Two of a small indoor quadcopter's four rotors turn clockwise seen from above; this is the propeller for those. Direct drive, one on each motor.
- Shaft: 1.0 mm diameter, standing 5 mm above the motor's face. A collar 3 mm wide and 0.3 mm high surrounds it.
- Lift: 0.21 N in hover at about 15,000 rpm, for as little torque as possible. The motor's torque is limited to 2.4 mN m.
- Neighbouring shafts are 81.5 mm and 87 mm away and carry propellers of the same diameter.
- A guard's inner face is 41.2 mm from the axis, and can be pushed inward.
- Stay within 10 mm above the motor's face.
- It hits walls and furniture, and is replaced by hand without tools.
- A user must be able to tell it from the anticlockwise kind.
- One million a year.

Nylon (PA6) survives knocks that would snap a stiffer plastic, and a two-part injection mould, parted along the blades' edges, needs no slides.

The diameter is 76 mm. That leaves 5.5 mm to the nearer neighbour's tips and 3.2 mm to the guard.

The blades are widest, 9.5 mm seen from above, about a third of the way out. Their angle falls from 21 degrees there to 8 at the tip, for a pitch of about 34 mm over the outer half. They thin from 1.2 mm at the root to 0.7 mm.

At 2.4 mN m the shaft's surface, 0.5 mm from the axis, must pass on 4.8 N. Three flats, 0.95 mm across, grip it over about 4 mm. The bore between them is 1.04 mm, so that the flats have room to give and the hub doesn't split. The shaft's end stops the hub 0.5 mm above the collar.

Two small ridges at each blade's root mark the clockwise kind.

CAD program (CadQuery, mm):

```python
"""Propeller CW."""

from math import radians, sqrt, tan
import cadquery as cq

LEAD_IN = 0.3
SIDES = (1, -1)
SHAFT_D, SHAFT_OUT = 1.0, 5
HUB_Z, HUB_D, STEM_D, STEM_TOP, HUB_TOP = 0.8, 4, 3.2, 3, 8.2
HUB_GRIP, HUB_BORE = SHAFT_D - 0.05, SHAFT_D + 0.04  # three flats grip the shaft and give into the bore between them; the shaft's end stops the hub
BLADE_Z, BLADE_CAMBER, BLADE_EDGE = 4.5, 0.04, 0.45
BLADE_ROOT, BLADE_STEP = 1, 3.75  # the rows stand at even steps from the root
BLADE = [(1.3, 1.3, 22, 1.2), (2.6, 3.8, 25, 1.1), (3.2, 5.9, 24, 1.0), (3.3, 6.2, 21, 1.0), (3.2, 5.7, 17.5, 0.9), (2.9, 4.8, 15, 0.9),
         (2.6, 3.9, 13, 0.8), (2.4, 3.1, 11, 0.8), (2.2, 2.6, 10, 0.8), (2.1, 2.2, 9, 0.7), (2.0, 1.9, 8, 0.7)]  # the pitch, 34, asks the least torque in hover
PROP_D, TIP_HALF, TIP_R = 76, 1.4, 1
MARK_RADII = (3.7, 4.7)


def mean_line(row, y):
    """Height of a blade's mean line; the leading edge lies toward -y, so the blade on +x turns clockwise."""
    lead, trail, angle, _ = row
    return BLADE_Z - y * tan(radians(angle)) + 4 * BLADE_CAMBER * (y + lead) * (trail - y) / (lead + trail)


def bow(start, middle, end):
    """A parabola through three points."""
    return [start, tuple(2 * m - (s + e) / 2 for s, m, e in zip(start, middle, end)), end]


def blade():
    sections = []
    for k, row in enumerate(BLADE):
        lead, trail, _, thick = row
        spots = [(-lead, BLADE_EDGE), ((trail - lead) / 2, thick), (trail, BLADE_EDGE)]
        upper, lower = [[(y, mean_line(row, y) + s * t / 2) for y, t in spots] for s in SIDES]
        section = (
            cq.Workplane("YZ", origin=(BLADE_ROOT + k * BLADE_STEP, 0, 0))
            .bezier(bow(*upper))
            .lineTo(*lower[2])
            .bezier(bow(*reversed(lower)))
            .close()
        )
        sections.append(section.val())
    wing = cq.Workplane(obj=cq.Solid.makeLoft(sections))

    side = [(0, -8), (PROP_D / 2 - 5, -8), (PROP_D / 2, -TIP_HALF)]
    tip = (
        cq.Workplane("XY")
        .polyline(side + [(a, -b) for a, b in reversed(side)])
        .close()
        .extrude(HUB_TOP)
        .edges("|Z and >X")
        .fillet(TIP_R)
    )
    return wing.intersect(tip)


def plain_propeller():
    r, bore, deep = HUB_D / 2, HUB_BORE / 2, SHAFT_OUT
    hub = (
        cq.Workplane("XZ")
        .polyline([(0, HUB_TOP), (0, deep), (bore, deep), (bore, HUB_Z + LEAD_IN), (bore + LEAD_IN, HUB_Z), (STEM_D / 2 - 0.1, HUB_Z), (STEM_D / 2, STEM_TOP), (r, STEM_TOP + 0.7), (r, HUB_TOP - r)])
        .threePointArc((r / sqrt(2), HUB_TOP - r + r / sqrt(2)), (0, HUB_TOP))
        .close()
        .revolve(360, (0, 0), (0, 1))
    )
    flats = (
        cq.Workplane("XY", origin=(0, 0, SHAFT_OUT + 0.1))
        .polarArray(HUB_GRIP / 2 + 0.1, 0, 360, 3)
        .rect(0.2, 0.6)
        .extrude(-(SHAFT_OUT - HUB_Z - LEAD_IN))
    )
    wing = blade()
    return hub.union(flats).union(wing).union(wing.rotate((0, 0, 0), (0, 0, 1), 180))


def make_propeller_cw():
    """Two small ridges at each root tell the clockwise pair."""
    propeller = plain_propeller()
    for r in MARK_RADII:
        row = [a + (b - a) * (r - BLADE_ROOT) / BLADE_STEP for a, b in zip(*BLADE[:2])]
        path = cq.Edge.makeThreePointArc(*[cq.Vector(r - bend, y, mean_line(row, y) + row[3] / 2 - 0.15) for y, bend in ((-1, 0.15), (0.3, 0), (1.6, 0.25))])
        mark = cq.Workplane(cq.Plane(path.startPoint(), (1, 0, 0), path.tangentAt(0))).circle(0.3).sweep(path)
        propeller = propeller.union(mark).union(mark.rotate((0, 0, 0), (0, 0, 1), 180))
    return propeller


result = make_propeller_cw()
```
